The travelling bridge of a gantry mill stands on two hollow welded feet, and this rib stiffens a foot from inside, standing across the direction of travel. It fits between a lower plate and a deck, whose facing surfaces are 238.5 mm apart, and between side plates 1,060 mm apart. Two guide rails run beneath the foot, 390 mm to one side of its centre and 370 mm to the other. The foot rides on them by carriages near its front and rear ends, none of them under a rib, so the side plates carry a rib's load to them. The bridge can press on one rib with about 60 kN, spread along its length. We need 36 a year.

This is a plain rectangle, 1,060 × 238.5 mm, that fills the foot's section. It is cut from 20 mm S355 plate, which welds well and needs no further machining.

I treat it as a beam held at the two side plates. Half the load acts 265 mm from the centre and its support 530 mm, so the middle sees 30 kN × 265 mm = 7.95 kN m.

That leaves metal to spare in the middle. A round-ended slot, 367 × 119 mm, takes out about 6 kg and leaves 60 mm above and below. The section there still has 166,000 mm³, so the stress is 48 MPa, against a yield point of 345 MPa. The slot ends more than 340 mm short of either side plate, where the rib keeps its full height.

The model, in CadQuery:

```python
"""Foot rib."""

import cadquery as cq

SKIM = 0.5  # ground off a plate's face
BED_T = 6
WALL_TOP = 2780
GUIDE_H = 70
X_SEAT_Z = WALL_TOP + BED_T
FOOT_W = 1100
FOOT_TOP = 3180
FOOT_T = 20
SOLE_Z, SOLE_T, FOOT_DECK_T = X_SEAT_Z + GUIDE_H + BED_T, 40 - SKIM, 40
FOOT_RIB_H = FOOT_TOP - FOOT_DECK_T - SOLE_Z - SOLE_T

rib = (
    cq.Workplane("XY")
    .rect(FOOT_W - 2 * FOOT_T, FOOT_RIB_H)
    .extrude(FOOT_T)
    .cut(cq.Workplane("XY").slot2D(FOOT_W / 3, FOOT_RIB_H / 2).extrude(FOOT_T))
)

result = rib
```
